Starter batteries on slope machines can't rely on their weight to stay put. One of these parts holds each end of the battery down by the ledge at its foot.

From the battery's middle, at floor level:
- the case ends at 93.5 mm; the ledge runs on to 103.5 mm and is 10.5 mm high
- round the battery lies a frame, 10 mm high, whose outer edge is at 137.5 mm
- the frame has M8 threads at 125.5 mm, 60 mm to each side of the middle line.

The battery weighs 12.5 kg. In a jolt one end may lift with 400 N. The ledge is plastic and must not be crushed at one spot. The front part must come out from above with a socket wrench when the battery is changed. Expect damp and some acid. 200 are needed a year.

The ledge stands 0.5 mm higher than the frame. A flat bar across both therefore squeezes the ledge before it meets the frame, and no step or fold is needed.

The bar is 150 mm long, to spread the force over the ledge, and 44 mm deep, from the case to the frame's outer edge. Its inner edge stops at the case and so covers the whole 10 mm of ledge. Two 9 mm holes take M8 screws from above.

The bar works as a lever about the screws. The ledge's middle is 27 mm from them, so 400 N makes 10.8 Nm. Across the holes 132 mm of width remains, which at 6 mm thickness gives 14 MPa.

The screws can load the bar harder than the jolt does. Its outer edge bears on the frame 12 mm behind them, so the ledge takes 12/39 of their pull. At the usual 25 Nm for M8 the two pull 31 kN: the ledge would take 9.6 kN and the bar 330 MPa, but S235 yields at 235 MPa. They are therefore tightened to 3 Nm only, and set with thread locker. That presses the ledge with 1.2 kN, well over the 400 N, and the bar sees 39 MPa. At that torque the thickness serves stiffness, not strength.

It is laser-cut from S235 and powder coated against acid. Turned round, the same piece fits the other end.

The model, in CadQuery:

```python
"""Battery bar. Clamps a ledge of the battery; its origin lies in line with the battery's middle, level with the bar's underside, 10.5 mm above the floor"""

import cadquery as cq

SIDES = (-1, 1)
CLEAR = {3: 3.4, 4: 4.5, 5: 5.5, 6: 6.6, 8: 9, 10: 11, 12: 13.5, 16: 17.5}  # clearance hole of each screw

BATTERY = (175, 207, 190)
LEDGE = 10
BATTERY_BAR = (150, 44, 6)
BATTERY_BOLTS = [(i * 120 / 2, (BATTERY[1] + 44) / 2) for i in SIDES]

start = BATTERY[1] / 2 - LEDGE
result = (
    cq.Workplane("XY")
    .center(0, start + BATTERY_BAR[1] / 2)
    .rect(BATTERY_BAR[0], BATTERY_BAR[1])
    .extrude(BATTERY_BAR[2])
    .edges("|Z")
    .fillet(4)
    .faces(">Z")
    .workplane(origin=(0, 0, 0))
    .pushPoints(BATTERY_BOLTS)
    .hole(CLEAR[8])
)
```
